Two places on our robot arm need an upright face to bolt things to, and I want one bracket for both: two per arm, 800 a year.

Take the upright face as X 0, looking along +X, and the casting's seat as Z 0. Both castings have two M6 threads at X −26, Y ±11. The smaller seat is 60 mm round, centred at X −20.

In one place a pneumatic valve bolts on with two M5 screws, one above the other, 30 mm apart and centred at Z 42. In the other, a conduit clamp with the same screw spacing and centre sits turned by 45°, its upper screw towards −Y. Either load is at most about 30 N in an emergency stop, up to 50 mm in front of the face. Expect oil mist.

A plain angle serves both places if it carries both screw patterns. So the upright has four M5 threads: two at Z 27 and 57 for the valve, and two on the 45° line for the clamp. One part number is worth two spare holes in each.

The load is small. 30 N at 50 mm in front bends the upright's root by 1.5 N m, which is about 9 MPa in a section of 40 x 5 mm. The thickness is set by the threads instead: 5 mm gives an M5 about six turns, so nothing needs a nut behind.

I laser-cut it from S355, bend it once with a 7.5 mm inner radius and zinc plate it. The foot is 40 x 40 mm, so its corners stay inside the 60 mm seat. The two 6.6 mm foot holes lie far enough back that the M6 heads clear the bend. The upright is 68 mm high.

The part in FreeCAD (millimetres):

```python
"""Bracket."""

import math
import FreeCAD as App
import Part
from FreeCAD import Vector


def polar(radius, angle, about=(0, 0)):
    return about[0] + radius * math.cos(math.radians(angle)), about[1] + radius * math.sin(math.radians(angle))


def circle_of(count, pcd, about=(0, 0), start=0):
    return [polar(pcd / 2, start + 360 * k / count, about) for k in range(count)]


def grid(us, vs):
    return [(u, v) for u in us for v in vs]


HOLDER_PITCH = 30
BRACKET_W, BRACKET_T, BRACKET_R, BRACKET_FOOT, BRACKET_OVER, RIM_SLANT = 40, 5, 7.5, 40, 26, 45
BRACKET_MID = 42

mid = BRACKET_MID
high = mid + BRACKET_OVER

outer_r = BRACKET_R + BRACKET_T
bend = (-outer_r, outer_r)  # common centre of the inner and outer radii


def at(x, z):
    """A point of the angle profile, on the near side of the bracket."""
    return Vector(x, -BRACKET_W / 2, z)


angle = Part.Wire([
    Part.makeLine(at(0, outer_r), at(0, high)),
    Part.makeLine(at(0, high), at(-BRACKET_T, high)),
    Part.makeLine(at(-BRACKET_T, high), at(-BRACKET_T, outer_r)),
    Part.Arc(at(-BRACKET_T, outer_r), at(*polar(BRACKET_R, -45, bend)), at(-outer_r, BRACKET_T)).toShape(),
    Part.makeLine(at(-outer_r, BRACKET_T), at(-BRACKET_FOOT, BRACKET_T)),
    Part.makeLine(at(-BRACKET_FOOT, BRACKET_T), at(-BRACKET_FOOT, 0)),
    Part.makeLine(at(-BRACKET_FOOT, 0), at(-outer_r, 0)),
    Part.Arc(at(-outer_r, 0), at(*polar(outer_r, -45, bend)), at(0, outer_r)).toShape(),
])
bracket = Part.Face(angle).extrude(Vector(0, BRACKET_W, 0))

foot = [Part.makeCylinder(6.6 / 2, BRACKET_T, Vector(x, y, 0))
        for x, y in grid((-26,), (-11, 11))]

holder = grid((0,), (mid - HOLDER_PITCH / 2, mid + HOLDER_PITCH / 2))
slanted = circle_of(2, HOLDER_PITCH, (0, mid), 90 + RIM_SLANT)
taps = [Part.makeCylinder(5 / 2, BRACKET_T, Vector(-BRACKET_T, y, z), Vector(1, 0, 0))
        for y, z in holder + slanted]

result = bracket.cut(foot + taps)
Part.show(result)
```
